A small box on a prosthetic knee's damper holds two valve motors and their circuit board. Its open top needs a permanent, watertight lid.

Datum: the rim's plane and the centre of its outline.

- Rim: 25.2 by 27.4 mm outside, corner radius 2.5 mm; the opening is 22.0 by 24.2 mm.
- A cable socket stands on the board, 5.9 mm from the centre along the shorter side. Its 6.5 mm shoulder ends 0.7 mm below the rim; above that a 5 mm barrel rises to 7.5 mm over the rim and must pass through.
- The lid must locate itself while it is being sealed.
- IP67: 1 m of water, besides splashes, sweat and the damper's warmth.
- The box rocks with the damper at every step.
- 3,000 a year.

One metre of water presses with only 0.01 MPa, about 5 N over the opening, so sealing and flatness matter more than strength. I mould the lid in glass-filled PBT, which stays stiff and stable when warm and damp.

The plate is 2 mm thick and matches the rim's outline, so the whole 1.6 mm wall serves as a bonding face. A raised step underneath, 21.6 by 23.8 mm, drops into the opening with 0.2 mm of play on each side and keeps the lid from sliding while the adhesive sets. It is only 0.6 mm deep, because the socket's shoulder lies 0.7 mm below the rim.

A 5.3 mm hole lets the socket's barrel through with 0.15 mm all round, to be filled with adhesive. There are no screws: they would need bosses, and more holes to seal. The price is that the box cannot be opened cleanly for repair.

CAD program (CadQuery, mm):

```python
"""Servo lid."""

import cadquery as cq

CASE_WALL = 1.6
LID_T = 2
CASE_FLARE = 0.4
SERVO_W, SERVO_L, SERVO_X = 20.8, 23, -4.4  # x from the valves, here and below
CASE_W, CASE_L = (size + 0.4 + 2 * (CASE_WALL + CASE_FLARE) for size in (SERVO_W, SERVO_L))
SERVO_SOCKET_X = 1.5


lip = (
    cq.Workplane("XY")
    .rect(SERVO_W + 2 * CASE_FLARE, SERVO_L + 2 * CASE_FLARE)
    .extrude(-0.6)
    .edges("|Z")
    .fillet(0.8)
)

lid = (
    cq.Workplane("XY")
    .rect(CASE_W, CASE_L)
    .extrude(LID_T)
    .edges("|Z")
    .fillet(2.5)
    .union(lip)
    .faces(">Z")
    .workplane(origin=(SERVO_SOCKET_X - SERVO_X, 0, 0))
    .hole(5.3)
)

result = lid
```
